I need the cushion that goes between a stiff chest panel and the wearer's clothes on a walking exoskeleton. The panel is 212 mm high. Its inner face is flat for 140 mm across the chest, then curves back on each side through 55° at a radius of 99.5 mm. Two screw heads, 5.6 mm across and 2.4 mm high, stand on that inner face 45 mm above its mid-height and 24 mm either side of the centre line. The wearer must not feel them or the panel's edges. It's worn for hours, indoors and on dry days, and the panel swings open each time the vest is put on. 50 a year.

The pad has to follow the panel, spread its pressure and hide two screw heads. Soft foam sheet bends to a 99.5 mm radius by hand, so a flat blank is enough and no moulding tool is needed.

The sheet is 8 mm thick, which leaves 5.6 mm above the 2.4 mm heads. Two 8 mm holes go right through at the screws, so each head sits in a well with 1.2 mm round it and no lump is pushed toward the chest.

The pad is 218 mm high, 3 mm past the panel at top and bottom. It wraps 57° at each side, which takes it just over 3 mm past the panel's ends. A pad that stopped 6 or 7 mm inside the panel would be easier to lay in and glue. But it would also leave the panel's hard edge bare, 8 mm behind the foam's face. Where the foam is pressed to half, only 4 mm is left, and the belly of a wearer who sits or bends can reach the lower edge. So the foam hangs over the edge all round, and bends back over it where it's pressed. It's laid in with its wells over the screw heads and an even overhang. Only the panel gets glue, which keeps the overhang clean.

The model, in build123d:

```python
"""Front pad, as worn: z points up, and the panel's mid-height lies at z = 246, its centre line at y = 0 and the flat of its inner face at x = -129.5."""

import math
from collections import namedtuple
from build123d import *

LEFT, RIGHT = -1, 1  # the sign of y; the wearer walks toward -x
SIDES = {LEFT: "left", RIGHT: "right"}


def polar(radius, angles, centre=0):
    return [(centre + radius * math.cos(math.radians(a)), radius * math.sin(math.radians(a))) for a in angles]


CHEST_X, BACK_X, WAIST_Y, FRONT_R, BACK_R = -128, 92, 168, 98, 62
FRAME_T = 3
PANEL_Z = (140, 352)
PANEL_WRAP = 55
PAD_T, PANEL_T = 8, 1.5
POD_Z = 291
POD_BOLT_Y = 24


def facing(point, normal):
    return Plane(point, z_dir=normal).location


Strip = namedtuple("Strip", "start heading t runs")


def strip_section(strip):
    here, way = Vector(strip.start), Vector(1, 0).rotate(Axis.Z, strip.heading)
    with BuildSketch() as section:
        with BuildLine():
            Line(here, here + way.rotate(Axis.Z, 90) * strip.t)
            for straight, angle, radius in strip.runs:
                left = way.rotate(Axis.Z, 90)
                if straight:
                    for face in (here, here + left * strip.t):
                        Line(face, face + way * straight)
                    here += way * straight
                if angle:
                    centre = here + left * (radius + strip.t if angle > 0 else -radius)
                    for face in (here, here + left * strip.t):
                        ThreePointArc(*[centre + (face - centre).rotate(Axis.Z, angle * f) for f in (0, 0.5, 1)])
                    here, way = centre + (here - centre).rotate(Axis.Z, angle), way.rotate(Axis.Z, angle)
            Line(here, here + way.rotate(Axis.Z, 90) * strip.t)
        make_face()
    return section.sketch


def bent(strip, width, z=0):
    with BuildPart() as part:
        extrude(Pos(0, 0, z) * strip_section(strip), amount=width / 2, both=True)
    return part.part


SIDE_X = (CHEST_X + FRONT_R, BACK_X - BACK_R)
FRONT_Y = WAIST_Y - FRONT_R


def front_strip(inset, t, wrap):
    """What follows the front of the trunk, from the wearer's right to his left."""
    outside = FRONT_R - inset
    x, y = polar(outside, [180 - wrap], SIDE_X[0])[0]
    return Strip((x, y + FRONT_Y), 270 - wrap, t, [(0, wrap, outside - t), (2 * FRONT_Y, wrap, outside - t)])


# The foam reaches at least 3 past the panel all round, so that the wearer doesn't feel its edges
FRONT_PAD = front_strip(PANEL_T - FRAME_T, PAD_T, PANEL_WRAP + 2)
FRONT_PAD_H, POD_SCREW_ROOM = PANEL_Z[1] - PANEL_Z[0] + 6, 8
POD_BOLTS = [(CHEST_X - FRAME_T + PANEL_T, side * POD_BOLT_Y, POD_Z) for side in SIDES]

with BuildPart() as pad:
    add(bent(FRONT_PAD, FRONT_PAD_H, sum(PANEL_Z) / 2))
    with Locations(*[facing(p, (1, 0, 0)) for p in POD_BOLTS]):
        Hole(POD_SCREW_ROOM / 2, PAD_T)

result = pad.part
```
